Design the upright that joins the lower side rail of a driverless carrier to its top frame. Heights count from the rail's top face.

- Below: a mild steel rail, 50 mm wide, top at 0.
- Above: a mild steel frame of 50 mm square tube, underside at 240 mm.
- The outer face must lie flush with both, because flat side covers may be fitted over it.
- The covers take M4 screws on the upright's centre line, at 85 and 155 mm.
- Load: 1.5 kN along the upright, pulling in use and pressing when the vehicle is lifted by its rails.
- Indoor factory air.
- 210 a year, seven for each vehicle.

Both neighbours are 50 mm wide, so a 50 mm square tube gives flush faces without packing. It is S235, like them, and is welded at both ends. Square saw cuts at 240 mm are the only shaping of its ends.

The load is small. A 2.3 mm wall gives about 425 mm² of section, so 1.5 kN causes 3.5 MPa. The wall is set more by welding and by the cover screws than by strength.

Those screws are M4 with a 0.7 mm pitch, so the wall holds about three turns, enough for a light cover. The two threaded holes go through the outer wall only, 35 mm either side of mid-length. The tube can be turned end for end without moving them.

The model, in CadQuery:

```python
"""Post. Its length lies along x, which points up, and z points outboard; the origin is at mid-length, 120 above the rail's top. The heights among the constants count from the floor, 100 below the rail's top."""

import cadquery as cq

GROUND_GAP, FRAME_TOP = 50, 390
TUBE, LIGHT_WALL = 50, 2.3  # JIS square tube
RAIL_TOP = GROUND_GAP + TUBE
UNDER_TOP = FRAME_TOP - TUBE
COVER_HOLES_Z = (185, 255)  # for side covers, on the posts

POST_L, POST_Z = UNDER_TOP - RAIL_TOP, (UNDER_TOP + RAIL_TOP) / 2


def tube(length, wall):
    """Hollow section along x, about the origin."""
    inside = TUBE - 2 * wall
    bore = cq.Workplane("XY").box(length, inside, inside).edges("|X").fillet(wall)
    return cq.Workplane("XY").box(length, TUBE, TUBE).edges("|X").fillet(2 * wall).cut(bore)


upright = (
    tube(POST_L, LIGHT_WALL)
    .faces(">Z")
    .workplane(origin=(0, 0, 0))
    .pushPoints([(z - POST_Z, 0) for z in COVER_HOLES_Z])
    .hole(4, 2 * LIGHT_WALL)
)

result = upright
```
